- A drone's fuselage needs its upper nose closed, and a satellite antenna carried there. Datum: body centre in the arm plane; y aft, z up.
- The fuselage ends at y = -95 above z = 44. From there its edge slopes down to y = -139, z = 22 and runs level to the front. At y = -95 the body is about 119 mm wide and its roof crown is at z = 68.
- Two ears on the fuselage, at (±25, -103), have their top faces at z = 48. Tapping screws 2.9 x 9.5 come up through their 2 mm.
- Antenna: 33.3 mm in diameter, 50 mm tall, 24 g, standing on z = 70.5 at y = -117.5. Its jack has a 6.35 mm thread, 9 mm long, and a 1.6 mm nut on top.
- A lip on the fuselage's edge, 1.2 mm thick, reaches 3 mm in under the hood, 0.2 mm clear of its skin. The joint is bedded in sealant. Rain and sun; landings at 3 g.
- Yearly need: 100.

The antenna weighs 24 g, so even a 3 g landing puts only 0.7 N on the hood. Shape and sealing decide it. I sinter it in PA12, which lets bosses and pedestal grow out of one 1.8 mm skin without a tool, and paint it like the fuselage.

The roof has fallen to about z = 60 at the antenna, so a round pedestal, 35 mm in diameter, rises to 70.5 and gives the antenna a level foot. Its top is 2.7 mm thick. With the 1.6 mm nut that leaves 4.7 mm of the jack's thread for the antenna. A fillet runs the pedestal into the roof.

Two 7 mm bosses reach down from the roof to the ears. Their 2.3 mm pilot holes are 8.5 mm deep; the screws use 7.5 mm. The heads stay inside, so the painted face has no hole except the jack's. That hole is 0.2 mm wider than the thread, and through a bare gap rain that creeps under the antenna would get in. So I bed the jack's shoulder in the joint's sealant, against the underside of the pedestal's top, before the nut is tightened. The sealant is a neutral-curing silicone, which doesn't attack the jack's brass.

CAD program (FreeCAD, mm):

```python
"""Nose hood."""

import math
import FreeCAD as App
import Part
from FreeCAD import Vector

SIDES = (1, -1)
PRINT_GAP = 0.2
TAPPING_PILOT = {2.2: 1.7, 2.9: 2.3}
WALL = 1.8
NOSE_Y, NOSE_HALF, NOSE_BULGE = -144, 32, 3
SHOULDER_X, SHOULDER_Y = 62.5, 90
CORNER_R, EDGE_R = 12, 3
ROOF_Z, ROOF_Y, ROOF_R_ACROSS, ROOF_R_ALONG = 84.5, 10, 92, 345
HOOD_SEAM = [(-160, 22), (-139, 22), (-95, 44), (-95, 100)]
HOOD_SCREW_X, HOOD_SCREW_Y, HOOD_SCREW_Z = 25, -103, 46
ANTENNA_Y = 117.5
PEDESTAL_D, PEDESTAL_Z, PEDESTAL_T = 35, 70.5, 1.5 * WALL
PEDESTAL_BLEND = 2.5
SMA_D = 6.35


def polar(r, angle):
    return r * math.cos(math.radians(angle)), r * math.sin(math.radians(angle))


def posts(d, z0, z1):
    """A cylinder over each hood screw, from z0 to z1 above its head."""
    return [Part.makeCylinder(d / 2, z1 - z0, Vector(s * HOOD_SCREW_X, HOOD_SCREW_Y, HOOD_SCREW_Z + z0)) for s in SIDES]


def fuselage_plan(inset):
    """The nose of the fuselage as far as its shoulders, with sharp corners."""
    nose_left, nose_right = Vector(-NOSE_HALF, NOSE_Y, 0), Vector(NOSE_HALF, NOSE_Y, 0)
    left, right = Vector(-SHOULDER_X, -SHOULDER_Y, 0), Vector(SHOULDER_X, -SHOULDER_Y, 0)
    plan = Part.Wire([
        Part.Arc(nose_left, Vector(0, NOSE_Y - NOSE_BULGE, 0), nose_right).toShape(),
        Part.LineSegment(nose_right, right).toShape(),
        Part.LineSegment(right, left).toShape(),
        Part.LineSegment(left, nose_left).toShape(),
    ])
    if inset:
        plan = plan.makeOffset2D(-inset)
    return Part.Face(plan.Wires[0])


def roof(inset=0.0):
    """All that lies under the roof, which is curved both ways."""
    spine = Vector(0, ROOF_Y, ROOF_Z - ROOF_R_ALONG)
    r, middle = ROOF_R_ACROSS - inset, ROOF_Z - ROOF_R_ACROSS
    x, z = polar(r, 35)
    left, right = Vector(-x, ROOF_Y, middle + z), Vector(x, ROOF_Y, middle + z)
    crown = Part.BezierCurve()
    crown.setPoles([left, Vector(0, ROOF_Y, middle + r * r / z), right])
    crown.setWeight(2, z / r)
    sides = Part.makePolygon([right, Vector(x, ROOF_Y, middle - 100), Vector(-x, ROOF_Y, middle - 100), left])
    profile = Part.Face(Part.Wire([crown.toShape(), *sides.Edges]))
    profile.rotate(spine, Vector(1, 0, 0), -45)
    return profile.revolve(spine, Vector(1, 0, 0), 90)


def cabin(inset=0.0):
    """The faceted body under its domed roof, inset from the outside."""
    body = fuselage_plan(inset).extrude(Vector(0, 0, ROOF_Z + 5))
    corners = [e for e in body.Edges if e.BoundBox.ZLength > 1 and e.BoundBox.YMax < -SHOULDER_Y - 10]
    body = body.makeFillet(CORNER_R - inset, corners)
    body = body.common(roof(inset))
    if inset < 1:
        rim = [e for e in body.Edges if e.BoundBox.ZMin > 20 and e.BoundBox.YMin < -SHOULDER_Y - 1]
        body = body.makeFillet(EDGE_R - inset, rim)
    return body


def fuselage(inset=0.0):
    """Cabin and antenna pedestal as one skin."""
    r, top = PEDESTAL_D / 2 - inset, PEDESTAL_Z - PEDESTAL_T * bool(inset)
    pedestal = Part.makeCylinder(r, 35, Vector(0, -ANTENNA_Y, top - 35))
    body = cabin(inset).fuse(pedestal).removeSplitter()
    if not inset:
        foot = [e for e in body.Edges
                if all(abs(math.hypot(v.X, v.Y + ANTENNA_Y) - r) < 0.01 and v.Z < top - 1 for v in e.Vertexes)]
        body = body.makeFillet(PEDESTAL_BLEND, foot)
    return body


def shell():
    """The fuselage's wall, before it is parted."""
    jack = Part.makeCylinder((SMA_D + PRINT_GAP) / 2, 30, Vector(0, -ANTENNA_Y, 60))      # sealed by the jack's shoulder, bedded from below
    return fuselage().cut(fuselage(WALL)).cut(jack)


def hood_zone():
    seam = [*HOOD_SEAM, (HOOD_SEAM[0][0], HOOD_SEAM[-1][1]), HOOD_SEAM[0]]
    profile = Part.Face(Part.makePolygon([Vector(-200, y, z) for y, z in seam]))
    return profile.extrude(Vector(400, 0, 0))


def make_nose_hood():
    under_roof = roof(1.2)
    bosses = [post.common(under_roof) for post in posts(7, 2, 30)]
    hood = shell().common(hood_zone())
    for boss in bosses:
        hood = hood.fuse(boss)
    hood = hood.removeSplitter()
    for pilot in posts(TAPPING_PILOT[2.9], 2, 10.5):
        hood = hood.cut(pilot)
    return hood


result = make_nose_hood()
Part.show(result)
```
